A walking robot of 8 kg stands on artificial turf on four studs per foot, and each stud passes its load to a load cell above it; 40 are needed a year. The stud hangs under the cell's flat end, which is 12 mm wide and 6 mm thick, on an M3 x 12 screw that comes down through the cell, and it must touch the ground 14 mm below the cell's underside. The foot's sole plate has an edge 9 mm from the stud's axis and must never be touched, and a landing can put 235 N on a single stud.

Everything here is round about one screw, so I turn it from aluminium 6061-T6 and anodise it.

The body is 14 mm across, which leaves 2 mm to the sole plate's edge; contact there would bypass the cell. The lower 7 mm taper to a 7 mm flat tip, so that the stud sinks into the pile and still has an area to stand on: 235 N on 38 mm² is 6 MPa.

The screw reaches 12 - 6 = 6 mm into the stud, twice its diameter. The M3 hole is 8.5 mm deep, so the screw can't bottom, and 5.5 mm of solid metal remain below it to keep dirt out. A 1 mm chamfer at the top leaves a 12 mm seat, as wide as the cell.

The model, in build123d:

```python
"""Cleat; z = 0 is its tip on the ground, and the load cell's underside is at z = 14."""

from build123d import *

ANKLE_HEIGHT = 51
M3 = 3
END_THREAD = 8.5
ANKLE_FORK_H = 37
CLEAT_D = 14
CLEAT_TIP = 7
CLEAT_CONE = 7
CLEAT_BREAK = 1
CLEAT_H = ANKLE_HEIGHT - ANKLE_FORK_H
CUT = Mode.SUBTRACT


def drill(face, points, d, depth):
    """Holes that go into a face, against its normal."""
    with Locations(*[face * Pos(x, y, -depth / 2) for x, y in points]):
        Cylinder(d / 2, depth, mode=CUT)


def lathe(points):
    with BuildSketch(Plane.XZ, mode=Mode.PRIVATE) as profile:
        Polygon(*points, align=None)
    revolve(profile.sketch, Axis.Z)


def top(z):
    return Pos(0, 0, z)


with BuildPart() as part:
    lathe([(0, 0), (CLEAT_TIP / 2, 0), (CLEAT_D / 2, CLEAT_CONE), (CLEAT_D / 2, CLEAT_H - CLEAT_BREAK), (CLEAT_D / 2 - CLEAT_BREAK, CLEAT_H), (0, CLEAT_H)])
    drill(top(CLEAT_H), [(0, 0)], M3, END_THREAD)

result = part.part
```
